We need a cover for the drone's hub that lifts straight up while the six arms stay on. Heights are from the arms' axes, radii from the hub's centre, in mm. The hub plates are twelve-sided, with faces 180, 185, 176 and 164 out at 0, 30, 60 and 90° (symmetrical), and reach down to −30. Arms leave at 30, 90, 150, 210, 270 and 330° in collars 44 across, each with a rubber ring 64 across just inside the cover. The flight controller, 76 × 54 in the middle, tops out at 68.5. Fixing points are M3 threads at 60, 120, 240 and 300°, height −19, in faces 182 out that lean 3° inward going up. Two aerials with 6.35 mm necks go at 60 and 300°, height 35. A 4 mm cable leaves on the 90° side, 50 toward 0°, at −23.5. Outdoor use; 100 a year.

At 100 a year a big shell has to come off a cheap tool, so I vacuum-form it from ABS, with a 1.9 mm wall, and trim it. It is then painted all over outside, because bare ABS turns brittle in sunlight. The skirt has 3° of draft: it releases from the tool and lies flat on the leaning screw faces. Outer edges are rounded to 6 mm.

The twelve faces follow the hub plates, and the skirt ends at −33, just below them. The crown at 102 leaves at least 29 mm over the flight controller for its leads.

Each arm gets a 58 mm opening, which the 64 mm ring covers from inside. Below it a slot runs out through the edge. At its narrowest it is 47 mm wide, so the 44 mm collar passes and the cover lifts off. The receiver's cable gets a 14 mm notch, open at the edge for the same reason. The aerials sit in 6.5 mm holes.

The part in build123d (millimetres):

```python
"""Canopy."""

import math
from collections import namedtuple
from functools import cache
from build123d import *

ARM_ANGLES = (30, 90, 150, 210, 270, 330)  # in degrees from +x, which is the brief's 0°
PITCH = {3: 0.5, 4: 0.7, 5: 0.8, 6: 1}  # ISO 261 coarse threads
CLEARANCE = {3: 3.4, 4: 4.5, 5: 5.5, 6: 6.6}  # ISO 273 medium holes
REAM_STOCK, REAM_ROOM = 0.2, 0.6  # the drill is this much smaller than the reamer, and goes this much deeper
APOTHEM = {0: 185, 30: 190, 60: 181, 90: 169}  # the twelve faces at the shoulder, by their direction
SKIRT_Z, SHOULDER_Z, CROWN_Z = -33, 42, 102
CANOPY_WALL, CANOPY_EDGE_R, CANOPY_DRAFT = 1.9, 6, 3
STRIP_W, BAND_SLOPE, CHEEK_SLOPE = 140, 20, 36  # arched middle strip, the bands beside it, the facets below those
ARM_OPENING_D = 58
SLOT_SAW_D, SLOT_SAW_OFF, SLOT_TOP_Z = 63, 22, -15  # a saw opens the skirt under each arm, so that the canopy lifts off
CANOPY_SCREW_ANGLES, CANOPY_SCREW_Z = (60, 120, 240, 300), -19
AERIAL_ANGLES, AERIAL_Z, AERIAL_HOLE = (60, 300), 35, 6.5  # the hole takes an SMA bulkhead
NOTCH_X = 50
NOTCH_Z = -28
NOTCH_D = 14
MAST_ANGLE = 90
LOW = (Align.CENTER, Align.CENTER, Align.MIN)
HIGH = (Align.CENTER, Align.CENTER, Align.MAX)


def sin(degrees):
    return math.sin(math.radians(degrees))


def cos(degrees):
    return math.cos(math.radians(degrees))


def tan(degrees):
    return math.tan(math.radians(degrees))


def polar(radius, angle, across=0):
    return radius * cos(angle) - across * sin(angle), radius * sin(angle) + across * cos(angle)


def aim(point, way):
    """A place at point whose z axis looks along way."""
    return Plane(origin=point, z_dir=way).location


Drilled = namedtuple("Drilled", "at way d depth kind blind", defaults=("drill", False))


def drill(holes):
    for d, depth, kind, blind in dict.fromkeys(hole[2:] for hole in holes):
        with Locations(*[aim(hole.at, hole.way) for hole in holes if hole[2:] == (d, depth, kind, blind)]):
            Cylinder((CLEARANCE[d] if kind == "sink" else d) / 2, depth, align=LOW, mode=Mode.SUBTRACT)
            if kind == "sink":
                Cone(1.12 * d, d / 2, 0.62 * d, align=LOW, mode=Mode.SUBTRACT)
            if kind == "tap" and blind:
                Cylinder((d - PITCH[d]) / 2, depth + 2 * PITCH[d], align=LOW, mode=Mode.SUBTRACT)
            if kind == "ream" and blind:
                Cylinder(round(d - REAM_STOCK, 1) / 2, depth + REAM_ROOM, align=LOW, mode=Mode.SUBTRACT)


def apothem(angle):
    return APOTHEM[min(angle % 180, 180 - angle % 180)]


def skirt_r(angle, z):
    """How far the outside of the skirt stands from the centre."""
    return apothem(angle) + (SHOULDER_Z - z) * tan(CANOPY_DRAFT)


def skirt_place(angle, z, across=0):
    """A point on the outside of the skirt and the way into it."""
    return (*polar(skirt_r(angle, z), angle, across), z), (*polar(-cos(CANOPY_DRAFT), angle), -sin(CANOPY_DRAFT))


def twelve_sides(inset):
    corners = []
    for angle in range(0, 360, 30):
        this, following = apothem(angle) - inset, apothem(angle + 30) - inset
        corners.append(polar(this, angle, (following - this * cos(30)) / sin(30)))
    return corners


@cache
def canopy_form(inset):
    """The canopy's solid shape, inset from its skin; it runs on below the skirt's edge."""
    rise = CROWN_Z - SHOULDER_Z
    arch_r = (APOTHEM[0] ** 2 + rise ** 2) / (2 * rise)
    top, reach = arch_r - CANOPY_EDGE_R, 200
    with BuildPart() as form:
        for z in (SKIRT_Z - 20, CROWN_Z + 10):
            with BuildSketch(Plane.XY.offset(z)):
                Polygon(*twelve_sides(CANOPY_EDGE_R + (z - SHOULDER_Z) * tan(CANOPY_DRAFT)), align=None)
        loft(ruled=True)
        with BuildSketch(Plane.YZ):
            with Locations((0, CROWN_Z - arch_r)):
                band = top - (reach - STRIP_W / 2) * tan(BAND_SLOPE)
                Polygon((-reach, 0), (reach, 0), (reach, band), (STRIP_W / 2, top), (-STRIP_W / 2, top), (-reach, band), align=None)
        revolve(axis=Axis((0, 0, CROWN_Z - arch_r), (0, 1, 0)), mode=Mode.INTERSECT)
        for angle in (60, 90, 120, 240, 270, 300):
            cheek = Plane((*polar(apothem(angle), angle), SHOULDER_Z), z_dir=(*polar(sin(CHEEK_SLOPE), angle), cos(CHEEK_SLOPE)))
            split(bisect_by=cheek.offset(-CANOPY_EDGE_R), keep=Keep.BOTTOM)
        offset(amount=CANOPY_EDGE_R - inset, kind=Kind.ARC)
    return form.part


def skirt_hole(place, d):
    point, way = place
    return Drilled(tuple(Vector(point) - Vector(way)), way, d, CANOPY_WALL + 2)


CANOPY_HOLES = [
    *[Drilled((*polar(skirt_r(angle, SKIRT_Z) + 1, angle), 0), (*polar(-1, angle), 0), ARM_OPENING_D, 8) for angle in ARM_ANGLES],
    *[skirt_hole(skirt_place(angle, CANOPY_SCREW_Z), CLEARANCE[3]) for angle in CANOPY_SCREW_ANGLES],
    *[skirt_hole(skirt_place(angle, AERIAL_Z), AERIAL_HOLE) for angle in AERIAL_ANGLES],
    skirt_hole(skirt_place(MAST_ANGLE, NOTCH_Z, -NOTCH_X), NOTCH_D),
]

with BuildPart() as canopy:
    add(canopy_form(0))
    add(canopy_form(CANOPY_WALL), mode=Mode.SUBTRACT)
    split(bisect_by=Plane.XY.offset(SKIRT_Z))
    drill(CANOPY_HOLES)
    with Locations(*[(*polar(apothem(angle) + SLOT_SAW_OFF, angle), SLOT_TOP_Z) for angle in ARM_ANGLES]):
        Cylinder(SLOT_SAW_D / 2, -SKIRT_Z, align=HIGH, mode=Mode.SUBTRACT)

result = canopy.part
```
